- This is the body of a linear slide with 600 of stroke. It carries a rail, surrounds a ball screw and keeps solder splashes off both.
- Datum: middle of the underside, at the end away from the motor. The length is 778.
- Base plate below: M5 threads at ±36 across and 89, 289, 489 and 689 along.
- Rail: 24 wide, 772 long, with holes for M4 screws every 40, the first at 29 along; its underside at height 8, straight to the screw.
- Ball screw: 12 diameter, axis at height 36.
- Slider: 51 wide where it runs inside, with a table whose underside is at height 55.
- Cover strip: 44 wide, 2 thick, its top at height 53.5, held by the end blocks. It covers the channel's open top, but for a gap each side in which the slider runs.
- End blocks: two M5 screws each, at ±35.5 across and height 23.5.
- Home sensor: one M3 screw at -19 across, 737.5 along; its lead leaves through the left side at 758.
- Load: 250 N down, and up to 1.4 kN sideways from each of two guide blocks 72 apart, in opposite directions.
- 300 a year.

At 300 lengths of 778, some 233 m a year, a constant section with rail seat, walls and screw ports built in suits extrusion in 6063.

The section is 85 wide. Walls 2.8 thick stand 52.4 apart, which leaves the slider 0.7 a side, and end at 53.5, 1.5 under its table. The flanges are hollow low down and take M5 screws through their full 32.5 height. Round ports of 4.2 run the whole length and are tapped M5 at the ends, so the end blocks need no cross-drilling.

An extruded face isn't straight enough for a rail. The underside, the seat and a shoulder carry 0.5 of stock and are milled. The shoulder stands 2 above the seat and sets the rail straight. It takes side load one way; the other way, ten M4 screws at 80 pitch hold the rail by friction, which has to be tested at 1.4 kN.

The sensor's thread and lead hole are drilled in every length, so one part fits driven and undriven slides.

CAD program (CadQuery, mm):

```python
"""X channel."""

import cadquery as cq

SIDES = (-1, 1)
CLEAR = {3: 3.4, 4: 4.5, 5: 5.5, 6: 6.6, 8: 9}
SLIDE_W, FLANGE_H, WALL_OUT, WALL_IN, SLIDE_H, FLOOR_T = 85, 32.5, 29, 26.2, 53.5, 5.5
X_LENGTH = 778
X_STROKE = 600
X_FIRST = 84
FLANGE_X = 36
X_FLANGE_HOLES = [X_LENGTH / 2 + 200 * k for k in (-1.5, -0.5, 0.5, 1.5)]
PORT_X = 35.5
PORT_Z = 23.5
RAIL_SEAT = 8
RAIL_PITCH = 80
DATUM_TOP = 10
WIDE_GUIDE = (24, 8.5, 40, 46.1, 14, 28, 15, 3.6, 4)  # MGW12C
SENSOR_X = 19
SENSOR_HOLE = 29.5
SENSOR_AFTER, SENSOR_EXIT, LEAD_HOLE, LEAD_Z = 24, 50, 4.5, 9.5


def round_corners(body, corners, radius):
    """Fillet the long edges at the corners (x, z), on both sides."""
    return (
        body.edges("|Y")
        .filter(lambda e: (round(abs(e.Center().x), 3), round(e.Center().z, 3)) in corners)
        .fillet(radius)
    )


def rail_holes(length):
    count = int((length - 30) // RAIL_PITCH) + 1
    return [length / 2 + RAIL_PITCH * (k - (count - 1) / 2) for k in range(count)]


length = X_LENGTH
flange_holes = X_FLANGE_HOLES
last = X_FIRST + X_STROKE
side = -1

# channel, with the rail's seat and its shoulder
half = [(SLIDE_W / 2, 0), (SLIDE_W / 2, 11), (SLIDE_W / 2 - 1, 12), (SLIDE_W / 2, 13), (SLIDE_W / 2, FLANGE_H),
        (WALL_OUT, FLANGE_H), (WALL_OUT, SLIDE_H), (WALL_IN, SLIDE_H), (WALL_IN, FLOOR_T), (14.5, FLOOR_T)]
seat = [(14.5, RAIL_SEAT), (-WIDE_GUIDE[0] / 2, RAIL_SEAT), (-WIDE_GUIDE[0] / 2, DATUM_TOP), (-14.5, DATUM_TOP)]
outline = [*half, *seat, *[(-x, z) for x, z in reversed(half)]]

body = cq.Workplane("XZ").polyline(outline).close().extrude(-length)
body = round_corners(
    body, [(SLIDE_W / 2, FLANGE_H), (WALL_OUT, FLANGE_H), (WALL_OUT, SLIDE_H), (WALL_IN, FLOOR_T)], 1
)
body = round_corners(body, [(WALL_IN, SLIDE_H)], 0.5)

# hollows along the flanges
ports = [(s * PORT_X, PORT_Z) for s in SIDES]
pockets = (
    cq.Workplane("XZ")
    .pushPoints([(s * 34.2, 10.5) for s in SIDES])
    .rect(9.6, 14)
    .extrude(-length)
    .edges("|Y")
    .fillet(1.5)
)
body = body.cut(pockets)
body = body.cut(cq.Workplane("XZ").pushPoints(ports).circle(2.1).extrude(-length))

# flange, rail and sensor holes
body = body.cut(
    cq.Workplane("XY")
    .pushPoints([(s * FLANGE_X, y) for y in flange_holes for s in SIDES])
    .circle(CLEAR[5] / 2)
    .extrude(FLANGE_H)
)
body = body.cut(
    cq.Workplane("XY").pushPoints([(0, y) for y in rail_holes(length)]).circle(4 / 2).extrude(RAIL_SEAT)
)
body = body.cut(
    cq.Workplane("XY")
    .center(side * SENSOR_X, last + SENSOR_AFTER + SENSOR_HOLE)
    .circle(3 / 2)
    .extrude(FLOOR_T)
)

# sensor lead, through the side
body = body.cut(
    cq.Workplane("YZ", origin=(side * SLIDE_W / 2, last + SENSOR_AFTER + SENSOR_EXIT, LEAD_Z))
    .circle(LEAD_HOLE / 2)
    .extrude(-side * (SLIDE_W / 2 - WALL_IN))
)

# port holes in both ends
for y, depth in ((0, -13), (length, 13)):
    body = body.cut(
        cq.Workplane("XZ", origin=(0, y, 0)).pushPoints(ports).circle(5 / 2).extrude(depth)
    )

result = body
```
